For closed-loop cables and paired push rods, a hobby servo needs a horn that pulls on both sides of its output.

Interfaces:
- 20-tooth spline with right-angled teeth, 4.85 mm over tips, 4.2 at roots, over its top 2.7 mm, with the tip chamfered by 0.45; hand-fitted, without play.
- M2.5 x 4 retaining screw, head 4.5 mm across; the shaft's thread is 3.8 deep from the spline's tip.
- Links of wire up to 0.9 mm, at matching radii on both sides, adjustable from 5 mm or less to at least 13 mm.

Load: 0.177 N·m at stall, possibly all on one side and at any link position. Make 500,000 a year; it is a giveaway in the bag, so cost matters more than looks.

Two equal arms in line give the same pull on both sides. Each has six 1.0 mm holes, from 4.8 to 14.8 mm out in steps of 2, which covers the range asked for.

Bending is worst with all the load in the outermost hole: 177 / 14.8 = 12 N. At the hub's edge, 11.4 mm inward, the arm is about 4.9 wide and 1.5 thick, so the stress is 137 / 6.0 = 23 MPa. Acetal carries that with room to spare, and the arm can taper from 5.2 at the root to 3.8 at the tip. In the innermost hole the link pulls 37 N, or 27 MPa under a 0.9 mm wire.

Acetal also moulds the splined socket directly: 2.7 deep and 0.04 tight, with a chamfered mouth. The hub is 6.8 across and drafted by 1° to leave the mould. The screw head sits in a 0.7 recess over 1.0 mm of plastic.

CAD program (CadQuery, mm):

```python
"""Double horn."""

import math
import cadquery as cq

LEAD_IN, BREAK = 0.2, 0.1  # chamfers
PLASTIC_PRESS = 0.04
SPLINE_D, SPLINE_ROOT_D, SPLINE_TEETH = 4.85, 4.2, 20
SPLINE_CHAMFER = 0.45
HUB_D, HUB_H, ARM_T, HORN_SOCKET, HORN_DRAFT = 6.8, 4.4, 1.5, 2.7, 1
HORN_SCREW_HOLE, HORN_HEAD_D, HORN_HEAD_DEEP = 2.7, 4.8, 0.7
ARM_TIP_D = 3.8
ARM_HOLE_D = 1.0
ARM_FIRST = 4.8
ARM_PITCH = 2.0
ARM_HOLES = 6
DOUBLE_ROOT_D = 5.2


def polar(r, degrees):
    return r * math.cos(math.radians(degrees)), r * math.sin(math.radians(degrees))


def serrated(tip_d, root_d):
    """The spline's section: right-angled grooves round a circle, with a tooth on +X."""
    c = SPLINE_CHAMFER
    return (
        cq.Sketch()
        .circle(tip_d / 2)
        .parray(root_d / 2, 180 / SPLINE_TEETH, 360, SPLINE_TEETH)
        .polygon([(0, 0), (c, -c), (c, c), (0, 0)], mode="s")
        .reset()
    )


def arm(holes, root_d):
    """A tapered arm along +X with its row of link holes."""
    reach = ARM_FIRST + (holes - 1) * ARM_PITCH
    slope = math.degrees(math.acos((root_d - ARM_TIP_D) / 2 / reach))
    (x0, y0), (x1, y1) = polar(root_d / 2, slope), polar(ARM_TIP_D / 2, slope)
    link_holes = (
        cq.Workplane("XY")
        .pushPoints([(ARM_FIRST + k * ARM_PITCH, 0) for k in range(holes)])
        .circle(ARM_HOLE_D / 2)
        .extrude(ARM_T)
    )
    return (
        cq.Workplane("XY")
        .moveTo(reach + x1, y1)
        .lineTo(x0, y0)
        .lineTo(x0, -y0)
        .lineTo(reach + x1, -y1)
        .threePointArc((reach + ARM_TIP_D / 2, 0), (reach + x1, y1))
        .close()
        .extrude(ARM_T)
        .cut(link_holes)
    )


def horn(*arms):
    """Arms on a splined hub, socket up."""
    piece = cq.Workplane("XY").circle(HUB_D / 2).extrude(HUB_H, taper=HORN_DRAFT)
    for a in arms:
        piece = piece.union(a)
    socket = (
        cq.Workplane("XY", origin=(0, 0, HUB_H))
        .placeSketch(serrated(SPLINE_D - PLASTIC_PRESS, SPLINE_ROOT_D - PLASTIC_PRESS))
        .extrude(-HORN_SOCKET)
    )
    lead_in = cq.Solid.makeCone(
        SPLINE_ROOT_D / 2 - BREAK,
        SPLINE_D / 2 + BREAK,
        2 * LEAD_IN,
        pnt=cq.Vector(0, 0, HUB_H - 2 * LEAD_IN),
    )
    return (
        piece.cut(socket)
        .cut(cq.Workplane(obj=lead_in))
        .faces("<Z")
        .workplane(origin=(0, 0, 0))
        .cboreHole(HORN_SCREW_HOLE, HORN_HEAD_D, HORN_HEAD_DEEP)
    )


right = arm(ARM_HOLES, DOUBLE_ROOT_D)
left = right.rotate((0, 0, 0), (0, 0, 1), 180)

result = horn(right, left)
```
